- Front end of a servo motor: bolts to the machine and holds the front bearing. Datum: mounting face and shaft axis, rearward positive.
- Machine: 130 square, corners on a 165 circle; pilot 110 h7, 3 high; four M8 screws on a 145 circle at 45°.
- Bearing: 72 outside, from 6 to 25, fixed against 490 N both ways; 2.5 kN radial.
- Bearing retainer: 98 disc, shoulder at 1.5, four M4 on an 85 circle at 45°; its spigot, 72 × 4.5 with O-ring, enters the bearing's seat and presses on the outer ring at 6.
- Frame: joint at 17.5, spigot 125 × 4.5 with O-ring; four M5 at radius 68.5, first at 30°; 3 mm dowel at (38.5, 53.5). Screw heads with washers are 6.6 high and must lie below the mounting face.
- The frame's corners are cut away beyond 42 from both centre planes.
- Winding: begins at 16.7, with pegs at radius 54 that reach forward to 14.2; inside it, an 80 bore is free up to the rotor at 28.
- 20,000 a year.

The flange needs accurate seats on both sides and a lot of shape between them, so it is die-cast in A380 and turned from both sides.

The bearing seat is 71.98 mm, a light press. Behind it a 2 mm lip stops the outer ring. The hub round it reaches to 27 mm, inside the winding's 80 mm bore, because stopping short of the winding would leave the rear of the bearing unsupported. Eight ribs tie the hub to the rim.

The ears are 12 mm thick. Behind them the corners are cut away like the frame's, and each hole is spot-faced 16.5 mm for an M8 washer. The M5 heads sit in notches 8 mm deep, so 1.4 mm remains above them. The retainer's well has its floor at 1.7 mm, 0.2 mm clear of the retainer's shoulder, so that its screws clamp the bearing. Cored hollows lighten the corners, and edges on the mounting face have a 0.3 mm chamfer.

The part in build123d (millimetres):

```python
"""Flange."""

import functools
import math
from build123d import *

FRAME_AT = 17.5
FRONT_BEARING_AT = 6
SNUG = 0.02
UNDER_H7 = 0.018
STOCK = 0.5  # on cast faces that are machined
LEAD_IN, CAST_R = 0.5, 0.8
DEBURR = 0.3  # the chamfer on cut edges that a hand meets
RUN_OUT = 2  # drilled beyond a thread
DRAFT = 1.5
CORE_DRAFT = 3
SQUARE = 130
SIDE, SIDE_FLAT, SIDE_END = 64.8, 13.5, 63  # the crowned sides: flat in the middle, falling to the notches
NOTCH = 42
NOTCH_R = 12
EDGE_R = 1.2
TIE_R = 68.5
TIE_ANGLE = 30
TIE_HOLE = 5.5
DOWEL_D = 3
DOWEL_IN = 4.5
DOWEL_PLAY = 0.2
DOWEL_XY = (38.5, 53.5)
SPIGOT_D = 125
SPIGOT_L = 4.5
RECESS_L = 5
ROOM_D = SPIGOT_D - 2 * STOCK
RIB_T = 3.5
CORNER_D, EAR, EAR_FILLET = 165, 12, 1.5
MOUNT_D, MOUNT_CIRCLE = 9, 145
MOUNT_SEAT_D = 16.5  # spot-faced, level with the ear, for an ISO 7089 M8 washer
PILOT_D, PILOT_H, PILOT_RIM = 110, 3, 5
HEAD_NOTCH_W, HEAD_NOTCH_DEEP = 13, 8
FRONT_WEB, FRONT_HUB_D, HUB_LIP_D, HUB_LIP, HUB_DRAFT = 5.5, 78.4, 64, 2, 2.2
RIBS, FRONT_RIB_END, NOTCH_WALL, FRONT_BOSS_END = 8, 12, 2.5, 15
POCKET_XY, POCKET_D = (34.5, 58.7), 6.5  # cored hollows in the joint faces
FACE_SLOT_XY, FACE_SLOT, FACE_PINS, FACE_PIN_D = (36.5, 59.5), (17, 6), ((59.5, 46), (51.5, 42.5), (42, 51.5)), 4.5  # and in the mounting face
CLAMP_GAP = 0.2
RETAINER_CIRCLE = 85
RETAINER_TAP = 8.5
BOSS_D = 7.5
FRONT_BEARING = (30, 72, 19)
M4_DRILL = 3.3
MIN_Z = (Align.CENTER, Align.CENTER, Align.MIN)


def slope(angle):
    return math.tan(math.radians(angle))


def polar(r, angle):
    return r * math.cos(math.radians(angle)), r * math.sin(math.radians(angle))


def circle_of(r, angle, count=4):
    return [polar(r, angle + 360 * k / count) for k in range(count)]


def quarter_turns(x, y):
    return [(x, y), (-y, x), (-x, -y), (y, -x)]


def corners(pitch):
    return [(i * pitch / 2, j * pitch / 2) for i, j in ((1, 1), (-1, 1), (-1, -1), (1, -1))]


TIES = circle_of(TIE_R, TIE_ANGLE)
MOUNTS = circle_of(MOUNT_CIRCLE / 2, 45)
POCKETS = quarter_turns(*POCKET_XY)
RETAINER_SCREWS = circle_of(RETAINER_CIRCLE / 2, 45)
FRONT_DOWEL_XY, REAR_DOWEL_XY = quarter_turns(*DOWEL_XY)[::2]


def section(points, plane=Plane.XZ, rounds=()):
    """A closed outline; rounds: (index of a corner, radius)."""
    with BuildSketch(plane) as outline:
        Polygon(*points, align=None)
        for k, radius in rounds:
            fillet(outline.vertices().sort_by_distance((*points[k], 0))[0], radius)
    return outline.sketch


def core_pin(d, length, draft=CORE_DRAFT, rounded=False):
    """A tapered pin that stands on z = 0."""
    with BuildPart() as pin:
        Cone(d / 2, d / 2 - length * slope(draft), length, align=MIN_Z)
        if rounded:
            fillet(pin.edges().group_by(Axis.Z)[-1], CAST_R)
    return pin.part


def boss(d, length, draft=CORE_DRAFT):
    """A cast boss that stands on z = 0, with a cove at its root; d: across its top."""
    foot = d / 2 + length * slope(draft)
    with BuildPart() as post:
        revolve(section([(0, -0.2), (foot + 1.5, -0.2), (foot + 1.5, -0.1), (foot, 0), (d / 2, length), (0, length)], rounds=[(3, CAST_R)]), Axis.Z)
    return post.part


def drilled(d, deep, thread=0, thread_deep=0, point_angle=118):
    """A blind hole from z = 0 downward, with the drill's point and its thread at the major diameter."""
    mouth = [(thread / 2, 0), (thread / 2, -thread_deep), (d / 2, -thread_deep)] if thread else [(d / 2, 0)]
    with BuildPart() as hole:
        revolve(section([(0, 0), *mouth, (d / 2, -deep), (0, -deep - d / 2 * slope(90 - point_angle / 2))]), Axis.Z)
    return hole.part


def recess(face, way):
    """The bore that takes a spigot of the frame, (r, z) from the joint face inward."""
    r = SPIGOT_D / 2
    return [(x, face + way * z) for x, z in ((r + LEAD_IN, 0), (r, 2 * LEAD_IN), (r, RECESS_L), (r - 2, RECESS_L))]


def flipped(x, y, z):
    return Location((x, y, z), (180, 0, 0))


def face_at(part, z):
    """The largest flat face on a level."""
    return part.faces().filter_by(Plane.XY).filter_by_position(Axis.Z, z - 0.01, z + 0.01).sort_by(SortBy.AREA)[-1]


def rib(inner, outer, floor, top):
    """A drafted radial rib along x, with a cove at its root."""
    foot, sunk = RIB_T / 2 + abs(top - floor) * slope(CORE_DRAFT), floor - math.copysign(0.1, top - floor)
    half = [(foot + 2, 2 * sunk - floor), (foot + 2, sunk), (foot, floor), (RIB_T / 2, top)]
    outline = section([*half, *[(-y, z) for y, z in half[::-1]]], Plane.YZ.offset(inner), [(k, CAST_R) for k in range(2, 6)])
    with BuildPart() as web:
        extrude(outline, outer - inner, dir=(1, 0, 0))
    return web.part


FLANGE_PARTING = HEAD_NOTCH_DEEP
PILOT_R = (PILOT_D - UNDER_H7) / 2
FLANGE_FRONT = [(SQUARE, 0), (PILOT_R, 0), (PILOT_R, LEAD_IN - PILOT_H), (PILOT_R - LEAD_IN, -PILOT_H)]
FLANGE_BACK = [(SQUARE, FRAME_AT), *recess(FRAME_AT, -1)]
SHOULDER_AT = FRONT_BEARING_AT + FRONT_BEARING[2]
FRONT_HUB_END, FRONT_SEAT_D, RETAINER_AT = SHOULDER_AT + HUB_LIP, FRONT_BEARING[1] - SNUG, FRONT_BEARING_AT - SPIGOT_L  # the seat is N6
WELL_R, WELL_AT = PILOT_D / 2 - PILOT_RIM, RETAINER_AT + CLAMP_GAP
FLANGE_BORE = [(WELL_R + LEAD_IN, -PILOT_H), (WELL_R, LEAD_IN - PILOT_H), (WELL_R, WELL_AT), (FRONT_SEAT_D / 2 + LEAD_IN, WELL_AT), (FRONT_SEAT_D / 2, WELL_AT + 2 * LEAD_IN),
               (FRONT_SEAT_D / 2, SHOULDER_AT), (HUB_LIP_D / 2, SHOULDER_AT), (HUB_LIP_D / 2, FRONT_HUB_END)]


def face_hollows():
    """One quarter of what is cored from the mounting face: the notch for a screw's head, and hollows beside an ear."""
    with BuildPart() as hollows:
        with BuildSketch(Plane.XY.offset(-STOCK)):
            with Locations(TIES[0]), Locations((HEAD_NOTCH_W / 2, 0)):
                SlotOverall(2 * HEAD_NOTCH_W, HEAD_NOTCH_W)
            with Locations(FACE_SLOT_XY):
                SlotOverall(*FACE_SLOT)
            with Locations(*FACE_PINS):
                Circle(FACE_PIN_D / 2)
        extrude(amount=HEAD_NOTCH_DEEP + STOCK, taper=CORE_DRAFT)
        fillet(hollows.edges().group_by(Axis.Z)[-1], CAST_R)
    return hollows.part


@functools.cache
def flange_casting():
    parting, back = Plane.XY.offset(FLANGE_PARTING), FRAME_AT + STOCK
    lean, bore, hub, room = slope(CORE_DRAFT), FRONT_SEAT_D / 2 - STOCK / 2, FRONT_HUB_D / 2, ROOM_D / 2
    with BuildPart() as flange:
        with BuildSketch(parting, mode=Mode.PRIVATE) as plate:
            Rectangle(SQUARE, SQUARE)
            Circle(CORNER_D / 2, mode=Mode.INTERSECT)
            fillet(plate.vertices(), 2 * EDGE_R)
        extrude(plate.sketch, -FLANGE_PARTING - STOCK, taper=DRAFT)
        extrude(plate.sketch, back - FLANGE_PARTING, taper=DRAFT)
        # behind the ears the outline is that of the frame
        with BuildPart(mode=Mode.SUBTRACT) as notches:
            with BuildSketch(Plane.XY.offset(back + 1)):
                with Locations(*corners(2 * NOTCH + SQUARE / 3)):
                    RectangleRounded(SQUARE / 3, SQUARE / 3, NOTCH_R)
            extrude(amount=EAR - back - 1, taper=DRAFT)
            fillet(notches.edges().group_by(Axis.Z)[0], EAR_FILLET)
        for side in (1, -1):
            for up in (1, -1):
                wedge = [(SIDE, SIDE_FLAT), (SQUARE / 2 + 1, 0), (SQUARE / 2 + 1, NOTCH + EAR_FILLET + 1), (SIDE_END - 0.15, NOTCH + EAR_FILLET + 1)]
                low, high = ([(side * (x + shift), up * y) for x, y in wedge] for shift in ((back - EAR) * slope(DRAFT), 0))
                loft([section(low, Plane.XY.offset(EAR)), section(high, Plane.XY.offset(back))], ruled=True, mode=Mode.SUBTRACT)
        # pilot, web, bearing hub and ribs
        Cylinder(room + 1, 2 * SQUARE, mode=Mode.SUBTRACT)
        pilot, well, lip, floor, seat, end = PILOT_D / 2 + STOCK, WELL_R - STOCK / 2, HUB_LIP_D / 2 - STOCK / 2, WELL_AT - STOCK, SHOULDER_AT - STOCK, FRONT_HUB_END + STOCK
        revolve(section([
            (room + 1, -STOCK), (pilot + 0.2, -STOCK), (pilot, -PILOT_H - STOCK), (well, -PILOT_H - STOCK), (well - 0.4, floor), (bore, floor),
            (bore - (seat - floor) * slope(HUB_DRAFT), seat), (lip, seat), (lip - 0.3, end), (hub, end), (hub + (end - FRONT_WEB) * slope(HUB_DRAFT), FRONT_WEB),
            (room - (back - FRONT_WEB) * lean, FRONT_WEB), (room, back), (room + 1, back)],
            rounds=[(1, 0.5), (4, CAST_R), (6, CAST_R), (10, 2), (11, 1.5)]), Axis.Z)
        with PolarLocations(0, RIBS):
            add(rib(hub - 1, room, FRONT_WEB, FRONT_RIB_END))
        with Locations(*[(x, y, FRONT_WEB) for x, y in RETAINER_SCREWS]):
            add(boss(BOSS_D, FRONT_BOSS_END - FRONT_WEB))
        # notches for the heads of the front screws, walled on the inside
        with BuildSketch(Plane.XY.offset(FRONT_WEB - 1)):
            with Locations(*TIES):
                Circle(HEAD_NOTCH_W / 2 + NOTCH_WALL)
            Circle(room + 1, mode=Mode.INTERSECT)
        extrude(amount=HEAD_NOTCH_DEEP + NOTCH_WALL - FRONT_WEB + 1, taper=CORE_DRAFT)
        with PolarLocations(0, 4):
            add(face_hollows(), mode=Mode.SUBTRACT)
        with Locations(*[flipped(x, y, back) for x, y in TIES]):
            add(core_pin(TIE_HOLE - STOCK, back - HEAD_NOTCH_DEEP), mode=Mode.SUBTRACT)
        with Locations(*[(x, y, -STOCK) for x, y in MOUNTS]):
            add(core_pin(MOUNT_D - STOCK, FLANGE_PARTING + STOCK), mode=Mode.SUBTRACT)
        with Locations(*[flipped(x, y, EAR) for x, y in MOUNTS]):
            add(core_pin(MOUNT_D - STOCK - (2 * FLANGE_PARTING + STOCK - EAR) * 2 * lean, EAR - FLANGE_PARTING), mode=Mode.SUBTRACT)
        with Locations(*[flipped(x, y, back) for x, y in POCKETS]):
            add(core_pin(POCKET_D, back - HEAD_NOTCH_DEEP - NOTCH_WALL, rounded=True), mode=Mode.SUBTRACT)
    return flange.part


far = FRONT_HUB_END + 1
with BuildPart() as flange:
    add(flange_casting())
    revolve(section([*FLANGE_FRONT, *FLANGE_BORE, (0, FRONT_HUB_END), (0, -far), (SQUARE, -far)]), Axis.Z, mode=Mode.SUBTRACT)
    revolve(section([*FLANGE_BACK, (FLANGE_BACK[-1][0], FRONT_HUB_END), (0, FRONT_HUB_END), (0, far), (SQUARE, far)]), Axis.Z, mode=Mode.SUBTRACT)
    with Locations(*MOUNTS):
        Cylinder(MOUNT_D / 2, EAR, align=MIN_Z, mode=Mode.SUBTRACT)
        with Locations((0, 0, EAR)):
            Cylinder(MOUNT_SEAT_D / 2, FRAME_AT, align=MIN_Z, mode=Mode.SUBTRACT)
    with Locations(*[flipped(x, y, WELL_AT) for x, y in RETAINER_SCREWS]):
        add(drilled(M4_DRILL, RETAINER_TAP + RUN_OUT, 4, RETAINER_TAP), mode=Mode.SUBTRACT)
    with Locations(*TIES):
        Cylinder(TIE_HOLE / 2, FRAME_AT, align=MIN_Z, mode=Mode.SUBTRACT)
    with Locations((*FRONT_DOWEL_XY, FRAME_AT)):
        add(drilled(DOWEL_D + DOWEL_PLAY, DOWEL_IN), mode=Mode.SUBTRACT)
    # the mounting face's rim, hollows and holes are deburred, and so are the holes' other ends
    cut_edges = face_at(flange, 0).edges().filter_by(lambda edge: edge.center().length > PILOT_D / 2 + 1)
    mouths = flange.edges().filter_by(GeomType.CIRCLE).filter_by_position(Axis.Z, EAR - 0.01, EAR + 0.01).filter_by(lambda edge: abs(edge.radius - MOUNT_D / 2) < 0.01)
    chamfer([*cut_edges, *mouths], DEBURR)

result = flange.part
```
